Closes a six-cell battery and carries its terminals, vents and lifting ropes. Coordinates in mm: x, y from the centre, front at -y; z from the battery's underside.

- Container: shoulder 110×551 at z 254.5; rim 105.2×546.2 at its foot, top at z 265; cells 48.7×179.9, pitch 50.3×181.53.
- Link tabs, 20 wide, reach z 261 at (±25.15, ±90.8) and (0, 254.5).
- Posts: 18 diameter at (±24, -256), the positive one at x -24, with 18×2.5 O-rings and poured epoxy; 16 mm heads, faces at z 271.5; 10 N m. No spanner may bridge them.
- Valve caps: 15.2 bore, x ±24, y 0 and ±112, crowns resting at z 278.
- Top cover: 86.8×477.8×2.5, centred at y 8.5, top at z 285.5. Under it, flame arrestors at (±22, -140.5) sit in 19 mm seats that reach down to z 275.1. From them its 5 mm nipples run outward, end at (±45.5, -140.5, 282) and take 7.9 mm tubes.
- Terminal-cover pins: 4 mm, y -216, z 278.5.
- 6 mm ropes, 47 kg.
- Gas and acid stay in their cells; 50,000 a year.

So many joints in one piece call for an injection moulding. It is ABS, parted at the skirt's edge, with slides for the side holes.

Underneath, lips 5 mm deep leave grooves for rim and partitions, with 0.6 mm of play a side for epoxy. Chamfers lead bowed walls in, and recesses clear the link tabs by 1 mm.

Round each post a 22 mm gland squeezes the O-ring by 20%. The epoxy well above it has twelve keyways, which take 10 N m at about 14 MPa. A wall between the terminals stands 11.5 mm above their faces.

The raised deck is hollow, and its middle forms one gas gallery. Six 16 mm necks stretch the valve caps; their tips taper, so only the thin skirt seals. Rope holes, 8 mm at the mouth, cross the deck as closed tubes, and the pin holes are blind, so neither leaks gas. The pin holes are 4.3 mm at the mouth, which leaves 4.18 at the bottom; from 4 mm their draft would narrow them to 3.88, and a 4 mm pin would jam. Notches 9 mm wide give room for the vent tubes.

The part in FreeCAD (millimetres):

```python
"""Lid."""

from math import radians, tan
import FreeCAD as App
import Part
from FreeCAD import Vector

LENGTH, WIDTH, CORNER_R = 551, 110, 4
SEAM_Z = 254.5
DRAFT = 0.5
SLOPE = tan(radians(DRAFT))
WALL, SIDE_WALL = 4, 5.5  # the container's floor and ends; its long sides
PARTITION = 1.6
CELL_R = 1
RIM_Z = 265
PITCH_X, PITCH_Y = (WIDTH - 2 * SIDE_WALL + PARTITION) / 2, (LENGTH - 2 * WALL + PARTITION) / 3
CELL_W, CELL_L = PITCH_X - PARTITION, PITCH_Y - PARTITION
SHOULDER_Z, DECK_Z, EDGE_R, LID_DRAFT = 268, 285.5, 1, 1
SKIRT, GLUE_GAP, LIP, LIP_H, LIP_R = 1.8, 0.6, 2, 5, 2  # grooves for the epoxy
LIP_LEAD = 1.2
SKIRT_LEAD = 0.8
DECK_W, DECK_FRONT, DECK_REAR, DECK_R = 92, -233, 250, 16
TAIL_Y, TAIL_STEP = 212, 0.5
DECK_L, DECK_Y = DECK_REAR - DECK_FRONT, (DECK_REAR + DECK_FRONT) / 2
DECK_WALL, DECK_RIM, WEB, TUNNEL_WALL = 4, 2.3, 2.5, 1.6
ROPE_YS, ROPE_Z, ROPE_D = (-197, 166), 274, 8
PIVOT_Y, PIVOT_Z, PIVOT_D = -216, 278.5, 4.3  # the drafted hole clears a 4 mm pin down to its bottom
PIVOT_DEPTH, PIVOT_BACK = 3.5, 2  # blind: a pad inside the deck keeps the gas in
NOTCH_Y, NOTCH_W, NOTCH_Z, NOTCH_DEPTH = 140.5, 9, 276.5, 7
NOTCH_X = DECK_W / 2 - NOTCH_DEPTH  # notches, nipple and holes repeat on the right side
FENCE_T, FENCE_H, FENCE_END, FENCE_CHAMFER, STAY_Y, STAY_W = 2.8, 15, -273, 9, -253.5, 8
MARK_X, MARK_Y, MARK_D, MARK_DEPTH = 46, -266, 11, 0.6
SIGN_L, SIGN_W = 7, 1.5  # plus and minus
TERMINAL_X = 24
TERMINAL_Y = -256
PAD_D = 31
PAD_Z = 270
WELL_D, WELL_Z, GLAND_D, GLAND_Z, CUP_D, CUP_Z = 24, 253, 22, 250, 28.5, 248
POST_HOLE, POST_LEAD_IN = 20.5, 25  # a funnel that centres the post as the lid goes on
KEYS, KEY_D, KEY_W, KEY_Z, POOL_D, POOL_DEPTH = 12, 27, 3, 266.5, 27.5, 0.5
VALVE_X, VALVE_PITCH, NECK_D, NECK_BORE, NECK_Z = 24, 112, 16, 12, 278
NOSE_H, NOSE_TAPER = 3.5, 10  # a neck's tip is clear of the cap's stiff crown, so that only the thin skirt seals
NIPPLE_D = 5
NIPPLE_Z = 282
COVER_T = 2.5
DUCT_GAP = 0.2
COVER_Z = DECK_Z - COVER_T
DISC_X = 22
LUG_Y = 73
STRAP_Z = 242
TAB_W = 20
TAB_H = 19
TAB_ROOM = 1  # between a tab and the lid, for the scatter in the heights of tabs and container
SIDES = (-1, 1)
TERMINALS = [(side * TERMINAL_X, TERMINAL_Y) for side in SIDES]
VALVES = [(side * VALVE_X, k * VALVE_PITCH) for side in SIDES for k in (-1, 0, 1)]
NOTCHES = [(side * (NOTCH_X + (NOTCH_DEPTH - WEB) / 2), end * NOTCH_Y) for side in SIDES for end in SIDES]
CROSSINGS = [(0, end * PITCH_Y / 2) for end in SIDES]
WELDS = [(side * PITCH_X / 2, y) for side in SIDES for _, y in CROSSINGS]
WELDS += [(0, PITCH_Y + LUG_Y)]
CELLS = [(side * PITCH_X / 2, k * PITCH_Y) for side in SIDES for k in (-1, 0, 1)]


def above(z, x=0, y=0):
    return App.Placement(Vector(x, y, z), App.Rotation())


def below(z, x=0, y=0):
    return App.Placement(Vector(x, y, z), App.Rotation(Vector(1, 0, 0), 180))


def outward(side, x, y, z, lean=0):
    """A plane that faces the left or right side, with its y upward."""
    normal = Vector(side, 0, tan(radians(lean)))
    return App.Placement(Vector(side * x, y, z), App.Rotation(Vector(0, side, 0), Vector(0, 0, 1), normal, "ZXY"))


def placed(part, plane):
    """The part, moved from the origin onto the plane."""
    part.Placement = plane * part.Placement
    return part


def level_edges(part, z):
    """The edges that lie flat at one height."""
    return [e for e in part.Edges if abs(e.BoundBox.ZMin - z) < 0.1 and abs(e.BoundBox.ZMax - z) < 0.1]


def drafted(size, drop):
    """What a diameter or width comes to after so much height, as its draft narrows it."""
    return size - 2 * drop * SLOPE


def copies(body, points):
    """The same body at each of the points."""
    return [body.translated(Vector(x, y, 0)) for x, y in points]


def block(plane, width, length, height, radius=0, draft=DRAFT):
    """A block that stands on the plane and narrows by its draft."""
    x, y = width / 2, length / 2
    inset = height * tan(radians(draft))
    part = Part.makeWedge(-x, 0, -y, inset - y, inset - x, x, height, y, y - inset, x - inset)
    part.rotate(Vector(0, 0, 0), Vector(1, 0, 0), 90)  # a wedge rises along y
    if radius:
        part = part.makeFillet(radius, [e for e in part.Edges if e.BoundBox.ZLength > height / 2])
    return placed(part, plane)


def boss(plane, diameter, height, draft=LID_DRAFT):
    """A round boss or core pin that stands on the plane and narrows by its draft."""
    tip = diameter / 2 - height * tan(radians(draft))
    return Part.makeCone(diameter / 2, tip, height, plane.Base, plane.Rotation.multVec(Vector(0, 0, 1)))


def trapezoid(width, height, length):
    """A bar with a drafted outline, standing on the x axis."""
    top = width / 2 - height * tan(radians(LID_DRAFT))
    corners = [(-width / 2, 0), (width / 2, 0), (top, height), (-top, height), (-width / 2, 0)]
    outline = Part.makePolygon([Vector(x, y, 0) for x, y in corners])
    return Part.Face(outline).extrude(Vector(0, 0, length))


def arch(width, height, length, turn=0):
    """A bar with a drafted outline and a rounded top, standing on the x axis."""
    part = trapezoid(width, height, length)
    top = [e for e in part.Edges if e.BoundBox.ZLength > length / 2 and e.BoundBox.YMin > height / 2]
    part = part.makeFillet(0.45 * width, top)
    part.rotate(Vector(0, 0, 0), Vector(0, 0, 1), turn)
    return part


def deck():
    """The outside of the raised deck, with its four notches; lid and top cover share it."""
    rear = Part.makeBox(2 * WIDTH, LENGTH, LENGTH, Vector(-WIDTH, TAIL_Y, 0))
    tail = block(above(SHOULDER_Z, y=TAIL_Y), DECK_W - 2 * TAIL_STEP, 2 * (DECK_REAR - TAIL_Y), DECK_Z - SHOULDER_Z, DECK_R, LID_DRAFT)
    tail = tail.makeFillet(EDGE_R, level_edges(tail, DECK_Z)).common(rear)
    part = block(above(SHOULDER_Z, y=DECK_Y), DECK_W, DECK_L, DECK_Z - SHOULDER_Z, DECK_R, LID_DRAFT)
    for side in SIDES:
        for end in SIDES:
            notch = arch(NOTCH_W, DECK_Z + 1 - NOTCH_Z, 2 * NOTCH_DEPTH, 180)
            part = part.cut(placed(notch, outward(side, NOTCH_X, end * NOTCH_Y, DECK_Z + 1, LID_DRAFT)))
    # the edges of the top, and those of the notches in the sides
    top_and_sides = []
    for edge in part.Edges:
        box = edge.BoundBox
        on_top = box.ZMin > DECK_Z - EDGE_R
        on_side = box.ZMin > ROPE_Z and abs(box.Center.x) > DECK_W / 2 - EDGE_R
        if on_top or on_side:
            top_and_sides.append(edge)
    part = part.makeFillet(EDGE_R, top_and_sides)
    return part.cut(rear).fuse(tail)


def ducts(gap=0):
    """The two gas ducts under the top cover, from the flame arrestors to the notches"""
    r = NIPPLE_D / 2 + gap
    sides = Part.makePolygon([Vector(r, 0, 0), Vector(r, r, 0), Vector(-r, r, 0), Vector(-r, 0, 0)])
    bottom = Part.Arc(Vector(-r, 0, 0), Vector(0, -r, 0), Vector(r, 0, 0)).toShape()
    outline = Part.Face(Part.Wire(sides.Edges + [bottom]))
    return [
        placed(outline.extrude(Vector(0, 0, NOTCH_X - DISC_X + gap)), outward(side, DISC_X, -NOTCH_Y, NIPPLE_Z))
        for side in SIDES
    ]


def side_pins(side):
    """The rope holes and the hole for a terminal cover's pin, as the slide of one side forms them."""
    pins = [boss(outward(-side, -DECK_W / 2, PIVOT_Y, PIVOT_Z), PIVOT_D, PIVOT_DEPTH)]
    for y in ROPE_YS:
        pins.append(boss(outward(-side, -DECK_W / 2, y, ROPE_Z), ROPE_D, DECK_W / 2, DRAFT))
    return pins


def well():
    """The room for the potting: a funnel that leads the O-ring in, with sunk keys against the bolt's torque"""
    funnel = Part.makeCone(GLAND_D / 2, WELL_D / 2, PAD_Z - WELL_Z, Vector(0, 0, WELL_Z), Vector(0, 0, 1))
    pool = boss(below(PAD_Z), POOL_D, POOL_DEPTH)
    key = block(below(PAD_Z), KEY_D, KEY_W, PAD_Z - KEY_Z, 0, LID_DRAFT)
    keys = [key.rotated(Vector(0, 0, 0), Vector(0, 0, 1), k * 360 / KEYS) for k in range(KEYS // 2)]
    return funnel.fuse([pool] + keys)


# the hollow of the deck
gallery = block(below(COVER_Z, y=DECK_Y), DECK_W - 2 * DECK_WALL, DECK_L - 2 * DECK_WALL, COVER_Z - SHOULDER_Z, DECK_R - DECK_WALL, LID_DRAFT)
gallery = gallery.cut(copies(
    block(above(SHOULDER_Z), NOTCH_DEPTH + WEB, NOTCH_W + 2 * WEB, COVER_Z - SHOULDER_Z, WEB, LID_DRAFT),
    NOTCHES,
))
gallery = gallery.cut(copies(
    block(above(SHOULDER_Z), 2 * PIVOT_BACK, PIVOT_D + 2 * PIVOT_BACK, COVER_Z - SHOULDER_Z, 1, DRAFT),
    [(side * (DECK_W / 2 - PIVOT_DEPTH), PIVOT_Y) for side in SIDES],
))
for y in ROPE_YS:
    across = outward(1, -DECK_W / 2, y, SHOULDER_Z)
    tunnel = arch(ROPE_D + 2 * TUNNEL_WALL, ROPE_Z - SHOULDER_Z + ROPE_D / 2 + WEB, DECK_W)
    gallery = gallery.cut(placed(tunnel, across))
    gallery = gallery.cut(placed(trapezoid(WEB, COVER_Z - SHOULDER_Z, DECK_W), across))
gallery = gallery.fuse(
    block(below(DECK_Z, y=DECK_Y), DECK_W - 2 * DECK_RIM, DECK_L - 2 * DECK_RIM, COVER_T, DECK_R - DECK_RIM, LID_DRAFT)
)

# plugs into a cell and leaves a groove for each wall
lip_w, lip_l = CELL_W - 2 * GLUE_GAP, CELL_L - 2 * GLUE_GAP
lip = block(below(RIM_Z), lip_w, lip_l, LIP_H, LIP_R, LID_DRAFT)
lip = lip.makeChamfer(LIP_LEAD, level_edges(lip, RIM_Z - LIP_H))
lip = lip.cut(block(above(RIM_Z - LIP_H), lip_w - 2 * LIP, lip_l - 2 * LIP, LIP_H, CELL_R, LID_DRAFT))

# keeps a spanner from bridging the terminals
fence = block(above(SHOULDER_Z, y=(FENCE_END + DECK_FRONT + 1) / 2), FENCE_T, DECK_FRONT + 1 - FENCE_END, FENCE_H, 0, LID_DRAFT)
front_edge = min(level_edges(fence, SHOULDER_Z + FENCE_H), key=lambda edge: edge.CenterOfMass.y)
fence = fence.makeChamfer(FENCE_CHAMFER, [front_edge])
fence = fence.fuse(block(above(SHOULDER_Z, y=STAY_Y), STAY_W, FENCE_T, FENCE_H, 0, LID_DRAFT))

lid = block(above(SEAM_Z), WIDTH, LENGTH, SHOULDER_Z - SEAM_Z, CORNER_R)
lid = lid.makeFillet(EDGE_R, level_edges(lid, SHOULDER_Z))
lid = lid.cut(block(above(SEAM_Z), WIDTH - 2 * SKIRT, LENGTH - 2 * SKIRT, RIM_Z - SEAM_Z, CORNER_R - SKIRT))
seam = min(lid.Faces, key=lambda face: face.CenterOfMass.z)
inner_wire = min(seam.Wires, key=lambda wire: wire.BoundBox.XLength)
lid = lid.makeChamfer(SKIRT_LEAD, inner_wire.Edges)
lid = lid.fuse(copies(lip, CELLS))
# room for the welded tabs
lid = lid.cut(copies(boss(above(RIM_Z - LIP_H), TAB_W, STRAP_Z + TAB_H + TAB_ROOM - (RIM_Z - LIP_H)), WELDS))
lid = lid.fuse(deck()).fuse(fence)
lid = lid.cut(gallery).cut(ducts(DUCT_GAP)).cut(side_pins(-1)).cut(side_pins(1))
# cored out from below
lid = lid.cut(copies(block(above(RIM_Z), NOTCH_DEPTH - WEB, NOTCH_W, NOTCH_Z - WEB - RIM_Z, 1, LID_DRAFT), NOTCHES))

# filling necks, which seat the valve caps
seat_h = NECK_Z - NOSE_H - SHOULDER_Z
lid = lid.fuse(copies(boss(above(SHOULDER_Z), NECK_D, seat_h, DRAFT), VALVES))
lid = lid.fuse(copies(boss(above(SHOULDER_Z + seat_h), drafted(NECK_D, seat_h), NOSE_H, NOSE_TAPER), VALVES))
lid = lid.cut(copies(boss(above(RIM_Z), NECK_BORE, NECK_Z - RIM_Z), VALVES))

lid = lid.fuse(copies(boss(above(SHOULDER_Z), PAD_D, PAD_Z - SHOULDER_Z), TERMINALS))
lid = lid.fuse(copies(boss(below(RIM_Z), CUP_D, RIM_Z - CUP_Z), TERMINALS))
lid = lid.cut(copies(well(), TERMINALS))
lid = lid.cut(copies(boss(below(WELL_Z), GLAND_D, WELL_Z - GLAND_Z, DRAFT), TERMINALS))
lid = lid.cut(copies(boss(above(CUP_Z), POST_HOLE, GLAND_Z - CUP_Z, POST_LEAD_IN), TERMINALS))

# seats of the polarity marks
lid = lid.cut(copies(boss(below(SHOULDER_Z), MARK_D, MARK_DEPTH), [(side * MARK_X, MARK_Y) for side in SIDES]))
# plus on the left, minus on the right
minus = block(above(SHOULDER_Z - MARK_DEPTH), SIGN_L, SIGN_W, MARK_DEPTH, 0, LID_DRAFT)
plus = minus.fuse(minus.rotated(Vector(0, 0, 0), Vector(0, 0, 1), 90))
lid = lid.fuse(plus.translated(Vector(-MARK_X, MARK_Y, 0))).fuse(minus.translated(Vector(MARK_X, MARK_Y, 0)))

result = lid.removeSplitter()
Part.show(result)
```
